- A cylindrical hood sits on a steel cabinet frame. Near each end it has an aluminium stiffening ring, 455 mm outside diameter and 10 mm thick, which is bare at the bottom. The foot joins this ring to the frame's end plate.
- Datum: the hood's axis.
- End plate: four M6 threads, 263 mm below the axis, at 30 and 75 mm to each side. At the front the foot lies on the plate; at the rear a gap of about 4 mm is filled with shims.
- The welded frame may stray 3 mm in any direction, and the hood must still line up.
- Load: hood and screen, estimated at 12 kg on both feet.
- Room: frame plates begin 286 mm below the axis, and panel openings 158 mm to each side.
- Two a machine, 400 a year.

Since the frame may be 3 mm out, the foot must let the hood shift before it is clamped. Its four holes are therefore 12 mm for M6 screws. Washers of 22 mm still cover them when a screw stands right at the side.

The weight is then held by friction: 12 × 9.81/8 = 15 N a screw. A screw tightened to only 2 kN holds 2000 × 0.15 = 300 N.

The foot is cut by laser from 10 mm 5052 plate. It is as thick as the ring, so the two lie flush, and both are aluminium, so they can be welded. The upper edge is an arc of 227.5 mm radius that fits the ring over a width of 240 mm and gives a long weld.

Below, it narrows to 180 mm and ends 280 mm under the axis, 6 mm above the frame's plates. That leaves 17 mm of metal under the holes' centres, enough for a shifted washer.

The model, in FreeCAD:

```python
"""Hood foot."""

import FreeCAD as App
import Part
from FreeCAD import Vector

PLATE = 10
WELD_PLAY = 3
HOOD_R = 230
HOOD_WALL = 2.5
HOOD_IN = HOOD_R - HOOD_WALL
FOOT_HOLES = [Vector(x, -263, -2 * PLATE) for x in (-75, -30, 30, 75)]

points = [(-120, -170), (-120, -215), (-90, -280), (90, -280), (120, -215), (120, -170)]
outline = Part.makePolygon([Vector(x, y, -2 * PLATE) for x, y in points + points[:1]])
part = Part.Face(outline).extrude(Vector(0, 0, PLATE))

# The four lower upright corners are rounded
corners = [e for e in part.Edges if e.BoundBox.ZLength > PLATE / 2 and e.CenterOfMass.y < -200]
part = part.makeFillet(8, corners)

hood = Part.makeCylinder(HOOD_IN, PLATE, Vector(0, 0, -2 * PLATE))
holes = [Part.makeCylinder((6 + 2 * WELD_PLAY) / 2, PLATE, p) for p in FOOT_HOLES]
part = part.cut([hood] + holes)

result = part.removeSplitter()
Part.show(result)
```
